A welding robot's first axis stands on this part, which also takes in its cables; 200 are needed a year, for shops with spatter and dust. From that axis and the pedestal's face, the neighbours are four M16 threads on a 300 mm square round a 248 mm opening, 10 mm pins at (152, 122) and (-152, -122), a reducer's fixed carrier at height 143 (190 across, twelve M8 on a 140 circle, an 8 mm grease drain at (-48, 0)), its turning case from 147 up, and a 45 mm cable tube down the middle. Thirteen leads loop below the carrier at 84 mm radius, two size 16B connectors stand on a plate at X 240, backup cells hang from a lid at height 140, and a 25 mm stop pin at radius 147 and -60 degrees takes 12.2 kN at height 201, besides the arm's 1,950 N m of tilting.

A hollow body with a connector box on one side suits sand casting, and ductile iron takes the stop's blows. One core forms the cable room and the box, and leaves the underside open, so that the harness can be laid in from below.

The roof is 20 mm thick, from 123 to 143, and carries the reducer's pilot and screws. The top ends at 146, which leaves 1 mm under the turning case.

The stop pin sits in a socket 55 mm deep, in a rib that runs down to the foot, so its bending load goes straight to the foot plate. The base stands on four faced pads; a full sole would cost more milling and could rock. M10 jacking threads lift the base off its pins. Lid and floor cover seat on milled faces, and the panel on one that the core forms flat, since gaskets seal there against dust.

The model, in build123d:

```python
"""Base."""

import math
from typing import NamedTuple
from build123d import *

FRONT = -90  # where the arm points at the first axis's zero, in degrees from X
STOCK = 3  # on the machined faces of castings
DRAFT = 2
DRILL_POINT, JIG_POINT = 140, 118  # carbide drills on mill and lathe, twist drills in jigs
ZERO_PIN = (4, 6)  # diameter and depth of the holes that an axis is zeroed by
PITCH = {3: 0.5, 4: 0.7, 5: 0.8, 6: 1, 8: 1.25, 10: 1.5, 12: 1.75, 16: 2}
TAP_DRILL = {3: 2.5, 4: 3.3, 5: 4.2, 6: 5, 8: 6.8, 10: 8.5, 12: 10.2, 16: 14}
CLEAR = {3: 3.4, 4: 4.5, 5: 5.5, 6: 6.6, 8: 9, 10: 11, 12: 13.5, 16: 18}
FOOT, FOOT_T, FOOT_HOLES = 340, 22, 300
BASE_H, BASE_CEILING = 146, 123
BOX_W, BOX_H, BOX_FACE, LID_X = 160, 140, 240, 192  # connector box
STOP_R = 147
STOP_ANGLE = -60
J1_CARRIER = 190
J1_SOLE = 143
J1_TUBE = 45


class Holes(NamedTuple):
    """Holes that start on a plane and run against its normal. kind: "clear", "tap" or "ream"; sink: a counterbore's diameter and depth.
    lead: a countersink's depth; fine: a fine thread's pitch. In a jig, a blind hole is reamed down to the drill's point."""
    plane: Plane
    spots: list
    d: float
    depth: float
    kind: str = "clear"
    through: bool = False
    sink: tuple = None
    point: float = DRILL_POINT
    lead: float = 0
    fine: float = 0

    @property
    def pitch(self):
        return self.fine or PITCH[self.d]

    @property
    def drill(self):
        return {"clear": self.d, "tap": self.d - self.fine if self.fine else TAP_DRILL.get(self.d), "ream": self.d - (0.2 if self.d <= 13 else 0.5)}[self.kind]

    @property
    def drill_depth(self):
        return self.depth + (0 if self.through or self.kind == "clear" else 2 * self.pitch + 0.5 if self.kind == "tap" else 1.5 * (self.point == DRILL_POINT))

    @property
    def places(self):
        return [self.plane.location * Pos(u, v) for u, v in self.spots]

    @property
    def threads(self):
        ends = [[list(self.plane.from_local_coords((u, v, z))) for z in (0, -self.depth)] for u, v in self.spots]
        return [{"male": False, "d": self.d, "pitch": self.pitch, "from": a, "to": b} for a, b in ends]


class Seat(NamedTuple):
    """A machined round face or bore: its floor, its diameter, how high it is cleared, and the length and angle of the lead-in at its mouth."""
    plane: Plane
    d: float
    height: float
    lead: float = 0
    angle: float = 45


def level(z, x=0, y=0, up=1):
    """A plane square to Z, facing up or down."""
    return Plane((x, y, z), (1, 0, 0), (0, 0, up))


def across(x, y=0, z=0, out=1):
    """A plane square to X."""
    return Plane((x, y, z), (0, 1, 0), (out, 0, 0))


def polar(r, angle):
    return r * math.cos(math.radians(angle)), r * math.sin(math.radians(angle))


def flare(length, angle):
    return length * math.tan(math.radians(angle))


def ring(d, count, start=0):
    return [polar(d / 2, start + 360 * k / count) for k in range(count)]


def corners(dx, dy, x=0, y=0):
    return [(x + i * dx / 2, y + j * dy / 2) for i, j in ((1, 1), (-1, 1), (-1, -1), (1, -1))]


def spun(profile, plane=Plane.XY):
    """The solid that a profile of (radius, height) points sweeps about the plane's normal. A third number is a fillet's radius."""
    face = Face(Wire.make_polygon([(p[0], 0, p[1]) for p in profile]))
    for r, z, radius in (p for p in profile if len(p) > 2):
        face = face.fillet_2d(radius, [min(face.vertices(), key=lambda v: math.hypot(v.X - r, v.Z - z))])
    return Solid.revolve(face, 360, Axis.Z).moved(plane.location)


def turn(profile, plane=Plane.XY, mode=Mode.ADD):
    """Revolves a profile in the part that is being built."""
    add(spun(profile, plane), mode=mode)


def sleeve(d, bore, z0, z1, edge=0.0):
    """The profile of a disc or ring, with its outer edges chamfered."""
    outer = [(d / 2 - edge, z0), (d / 2, z0 + edge), (d / 2, z1 - edge), (d / 2 - edge, z1)] if edge else [(d / 2, z0), (d / 2, z1)]
    return [(bore / 2, z0), *outer, (bore / 2, z1)]


def boss(d, height, plane=Plane.XY, draft=2.0, edge=2.0):
    """A drafted boss of diameter d at its top, which lies in the plane."""
    return spun([(0, -height), (d / 2 + height * math.tan(math.radians(draft)), -height), (d / 2, 0, edge), (0, 0)], plane)


def drill(*patterns):
    """Drills, counterbores, reams or taps each pattern in the part that is being built."""
    for h in patterns:
        top = [(0, 0.5), (h.sink[0] / 2, 0.5), (h.sink[0] / 2, -h.sink[1]), (h.d / 2, -h.sink[1])] if h.sink else [(0, 0.5), (h.d / 2, 0.5)]
        if h.lead:
            top = [(0, 0.5), (h.d / 2 + h.lead + 0.5, 0.5), (h.d / 2, -h.lead)]
        if h.through:
            end = [(h.d / 2, -h.depth - 0.5), (0, -h.depth - 0.5)]
        else:
            step = [(h.d / 2, -h.depth), (h.drill / 2, -h.depth)] if h.kind != "clear" else []
            end = [*dict.fromkeys([*step, (h.drill / 2, -h.drill_depth)]), (0, -h.drill_depth - h.drill / 2 / math.tan(math.radians(h.point / 2)))]
        hole = spun(top + end)
        add([hole.moved(place) for place in h.places], mode=Mode.SUBTRACT)


def machine(*seats):
    """Faces or bores each seat in the part that is being built."""
    for s in seats:
        r = s.d / 2
        mouth = [(r, s.height - s.lead), (r + flare(s.lead + 0.5, s.angle), s.height + 0.5), (0, s.height + 0.5)] if s.lead else [(r, s.height), (0, s.height)]
        turn([(0, 0), (r, 0), *mouth], s.plane, Mode.SUBTRACT)


def slab(outline, plane, height, radius=0.0, draft=0.0):
    """A prism on the plane, from corner points; a third number, or radius, rounds a corner."""
    face = Face(Wire.make_polygon([(p[0], p[1], 0) for p in outline]))
    for x, y, r in ((*p, radius)[:3] for p in outline):
        if r:
            face = face.fillet_2d(r, [min(face.vertices(), key=lambda v: math.hypot(v.X - x, v.Y - y))])
    face = face if face.normal_at().Z * height > 0 else -face
    way = (0, 0, height)
    return (Solid.extrude_taper(face, way, draft) if draft else Solid.extrude(face, way)).moved(plane.location)


def zero_hole(r, angle, z, frame=Plane.XY):
    """One of the two radial holes beside a joint: a gauge's two pins enter them when the axis stands at its zero."""
    return Holes(Plane(frame.location * Rot(0, 0, angle) * across(r, z=z).location), [(0, 0)], *ZERO_PIN, "ream", point=JIG_POINT)


def block(x, y, z, radius=0.0, mode=Mode.ADD):
    """A box between two values of each coordinate, its upright edges rounded, in the part that is being built."""
    add(slab(corners(x[1] - x[0], y[1] - y[0], sum(x) / 2, sum(y) / 2), level(z[0]), z[1] - z[0], radius), mode=mode)


def rod(d, length, plane=Plane.XY, mode=Mode.ADD, edge=0.0):
    """A cylinder that stands on the plane, in the part that is being built."""
    turn(sleeve(d, 0, 0, length, edge), plane, mode)


J1_CARRIER_SPOTS = ring(140, 12, 15)
J1_DRAIN = (-48, 0)  # where old grease leaves through the carrier
STUD = (8, -12, 0)


def stud_tap(plane, depth=14, through=False):
    return Holes(plane, [(0, 0)], STUD[0], depth, "tap", through)


FOOT_DOWELS = [(152, 122), (-152, -122)]
DOWEL_D = 10
FLOOR_D = 244  # of the base's cover, which comes off through the pedestal's top
BASE_PARTING = 3
BASE_SOLES = [Seat(level(0, x, y, -1), 110, STOCK) for x, y in corners(FOOT_HOLES - 20, FOOT_HOLES - 20)]
BASE_TOP = Seat(level(BASE_H), 370, 10)
BASE_PILOT = Seat(level(J1_SOLE), J1_CARRIER, BASE_H - J1_SOLE, 0.5)
BASE_BORE = Seat(level(BASE_CEILING - 1), J1_TUBE, J1_SOLE - BASE_CEILING + 1, 0.5)
BASE_SPOTS = [Seat(level(20, x, y), 28, 6) for x, y in corners(FOOT_HOLES, FOOT_HOLES)]
BASE_BOLTS = Holes(level(20), corners(FOOT_HOLES, FOOT_HOLES), CLEAR[16], 20, through=True)
BASE_JACKS = Holes(level(FOOT_T), corners(260, FOOT_HOLES), 10, FOOT_T, "tap", True)
BASE_CARRIER = Holes(level(BASE_CEILING, up=-1), J1_CARRIER_SPOTS, CLEAR[8], J1_SOLE - BASE_CEILING, through=True, sink=(14.5, 3))
STOP_D, STOP_DEPTH = 25, 55
BASE_STOP = Seat(level(BASE_H - STOP_DEPTH, *polar(STOP_R, STOP_ANGLE)), STOP_D, STOP_DEPTH, 0.5)
BASE_DOWELS = Holes(level(0, up=-1), [(x, -y) for x, y in FOOT_DOWELS], DOWEL_D, FOOT_T, "ream", True, lead=1)
BASE_DRAIN = Holes(level(BASE_CEILING, up=-1), [J1_DRAIN], 10, J1_SOLE - BASE_CEILING, "tap", True)
BASE_CLAMP = stud_tap(level(18, 168), 18 - BASE_PARTING, True)
ZERO_ANGLE = 162  # of the first axis's zero holes, from FRONT
BASE_ZERO = zero_hole(121, FRONT + ZERO_ANGLE, 134)
BOX_FLOOR, EARTH_AT = 10, (180, -45)
BASE_EARTH = Holes(level(BASE_PARTING, *EARTH_AT, -1), [(0, 0)], 5, BOX_FLOOR - BASE_PARTING, "tap", True)
LID_SIZE, PANEL_SIZE, PANEL_Z = (90, BOX_W - 8), (BOX_W - 12, 126), 70
LID_OPENING, PANEL_OPENING = (66, 122), (116, 96)
LID_FACE = corners(LID_SIZE[0] + 24, BOX_W + 20, LID_X + 8)
LID_TAPS = Holes(level(BOX_H, LID_X), corners(LID_SIZE[0] - 24, LID_SIZE[1] - 20), 4, 11.5, "tap", True)
PANEL_TAPS = Holes(across(BOX_FACE, z=PANEL_Z), corners(PANEL_SIZE[0] - 16, PANEL_SIZE[1] - 16), 5, 10, "tap", True)
FLOOR_OPENING, FLOOR_RING_TOP = 216, 14
FLOOR_SEAT = Seat(level(5, up=-1), FLOOR_D + 2, 5)
FLOOR_TAPS = Holes(FLOOR_SEAT.plane, ring(231, 8, 22.5), 4, FLOOR_RING_TOP - FLOOR_SEAT.height, "tap", True)


def base_casting():
    """The raw casting, and its core."""
    with BuildPart() as raw:
        add(slab(corners(FOOT, FOOT), level(BASE_PARTING), FOOT_T - BASE_PARTING, 24, DRAFT))
        add([slab(corners(58, 58, x, y), level(BASE_PARTING), -BASE_PARTING - STOCK, 22, DRAFT) for x, y in corners(FOOT - 62, FOOT - 62)])
        turn([(0, FOOT_T - 1), (166, FOOT_T - 1), (139, 36, 30), (125, 92, 150), (119, BASE_H + STOCK), (0, BASE_H + STOCK)])
        add(slab(corners(BOX_FACE - 70, BOX_W + 8, BOX_FACE / 2 + 41), level(BASE_PARTING), BOX_H + STOCK - BASE_PARTING, 6, DRAFT))
        rib = Plane(Rot(0, 0, STOP_ANGLE) * Pos(STOP_R - 12, 0, FOOT_T - 1))
        add(slab(corners(88, 64), rib, BASE_H + STOCK - FOOT_T + 1, 31, DRAFT))
        block((BOX_FACE, BOX_FACE + 20), (-100, 100), (0, BASE_H + 10), mode=Mode.SUBTRACT)
    with BuildPart() as core:
        turn([(0, -25), (FLOOR_OPENING / 2, -25), (FLOOR_OPENING / 2, FLOOR_RING_TOP), (137, FLOOR_RING_TOP, 3), (130, 34, 30), (117, 92, 140), (113, BASE_CEILING, 8), (0, BASE_CEILING)])
        rod(J1_TUBE - 8, 60, level(BASE_CEILING - 5))
        for x, floor, roof in ((80, FLOOR_RING_TOP, BASE_CEILING - 5), (140, BOX_FLOOR, BOX_H - 11)):
            add(slab(corners(BOX_W - 16, roof - floor, 0, (roof + floor) / 2), across(x), BOX_FACE - 10 - x, 6))
        add(slab(corners(*LID_OPENING), level(BOX_H - 20, LID_X), 48, 8))
        add(slab(corners(*PANEL_OPENING), across(BOX_FACE - 15, z=PANEL_Z), 20, 8))
        add(boss(20, 10, BASE_CLAMP.plane, 10), mode=Mode.SUBTRACT)
        block((BOX_FACE, BOX_FACE + 25), (-95, 95), (-10, BASE_H + 10))
    return raw.part, [core.part]


def cast(casting):
    """Adds a raw casting, less its cores, to the part that is being built."""
    raw, cores = casting
    add(raw)
    for core in cores:
        add(core, mode=Mode.SUBTRACT)


with BuildPart() as base:
    cast(base_casting())
    add(slab(LID_FACE, level(BOX_H), 10, 10), mode=Mode.SUBTRACT)
    machine(*BASE_SOLES, BASE_TOP, BASE_PILOT, BASE_BORE, BASE_STOP, *BASE_SPOTS, FLOOR_SEAT)
    drill(BASE_BOLTS, BASE_JACKS, BASE_DOWELS, BASE_CARRIER, BASE_DRAIN, BASE_CLAMP, BASE_ZERO, BASE_EARTH, LID_TAPS, PANEL_TAPS, FLOOR_TAPS)

result = base.part
```
